Each side body of a field vehicle is bolted to two sliding beams. This plate stands on the body's spar and takes the beam's end.

- Datum: spar top, at height 1160 from the floor. The spar is 80 mm wide; the plate stands flush with its inner face.
- The beam end is 90 mm square, centred at height 1300 at two corners of the vehicle and 1420 at the other two.
- It has four M16 threads on a 54 mm square, two 12 mm dowels 32 mm either side of centre, and an M16 cylinder rod in the middle.
- Behind the plate, two 15 mm webs, 62 mm either side of centre, and a 10 mm back plate as wide as this one are welded on, out to the spar's other face. At both heights, whichever the beam uses, the back plate has five 26 mm holes in line with the screws, which the screws' heads pass through.
- Moment in a side skid: 13.6 kN m at the spar top, 15.1 at height 1300.
- 20 a year.

Alone, a 150 × 20 mm plate would see 13.6 kN m / 10,000 mm³ = 1360 MPa, so it only works as one wall of the box that the webs and back plate complete. In that box, 80 mm deep, this wall has 98 MPa at the foot, and about 145 through the lower holes where the beam sits high.

I make it 150 mm wide so that the webs are welded inside its edges, and 310 mm high, which ends 5 mm above the upper beam position. The thickness is 20 mm in S355, because the beam's screws pull on it between the webs.

Both beam positions are cut into every plate: five 17.5 mm holes and two dowel holes at each. One plate then fits all four corners. The dowel holes are reamed to 12.03, a slip fit, so the dowels take the twist while the side body can still be pulled off. The outline is laser-cut.

CAD program (OpenSCAD, mm):

```openscad
// Post. Its y is the height from the floor, so its foot, on the spar top, is at y = 1160; z = 0 is the middle of its thickness.

$fn = 96;

CLEAR = [[3, 3.4], [4, 4.5], [5, 5.5], [6, 6.6], [8, 9], [10, 11], [12, 13.5], [16, 17.5]];
LEG_TOP = 891;
HEAD_T = 25;
SPIGOT_L = 3;
GEAR_HUB = [248, 180, 12];
GEAR_W = 30;
GEAR_Z = LEG_TOP + HEAD_T + GEAR_HUB[2];
SLEW_Z = GEAR_Z + GEAR_W;
SLEW_H = 45;
DECK_Z = SLEW_Z + SLEW_H - SPIGOT_L;  // underside of the plate that the spar lies on
DECK_T = 20;  // and its thickness
SLEEVE_Z = [1300, 1420];
BEAM_BOLTS = 54;
DOWEL = [12, 40];
DOWEL_AT = [-32, 32];
DOWEL_SLIP = 0.03;
SPAR = [80, 140, 5, 8];
SPAR_Z = DECK_Z + DECK_T;
SPAR_TOP = SPAR_Z + SPAR[1];
POST_W = 150;
POST_TOP = 1470;
POST_T = 20;
POST_R = 5;

thickness = POST_T;
hole = lookup(16, CLEAR);
dowelled = true;

function corners_of(length, width, x = 0, y = 0) =
    [for (i = [-1, 1], j = [-1, 1]) [x + i * length / 2, y + j * width / 2]];

function beam_bolts(level) = corners_of(BEAM_BOLTS, BEAM_BOLTS, 0, level);

module outline() {
    hull() {
        translate([-POST_W / 2, SPAR_TOP])
            square([POST_W, POST_TOP - POST_R - SPAR_TOP]);
        for (i = [-1, 1])
            translate([i * (POST_W / 2 - POST_R), POST_TOP - POST_R])
                circle(r = POST_R);
    }
}

// Round holes.
module pierce(diameter, points) {
    for (p = points)
        translate(p)
            circle(d = diameter);
}

module post() {
    linear_extrude(height = thickness, center = true)
        difference() {
            outline();
            for (level = SLEEVE_Z) {
                pierce(hole, concat(beam_bolts(level), [[0, level]]));
                if (dowelled)
                    pierce(DOWEL[0] + DOWEL_SLIP, [for (x = DOWEL_AT) [x, level]]);
            }
        }
}

post();
```
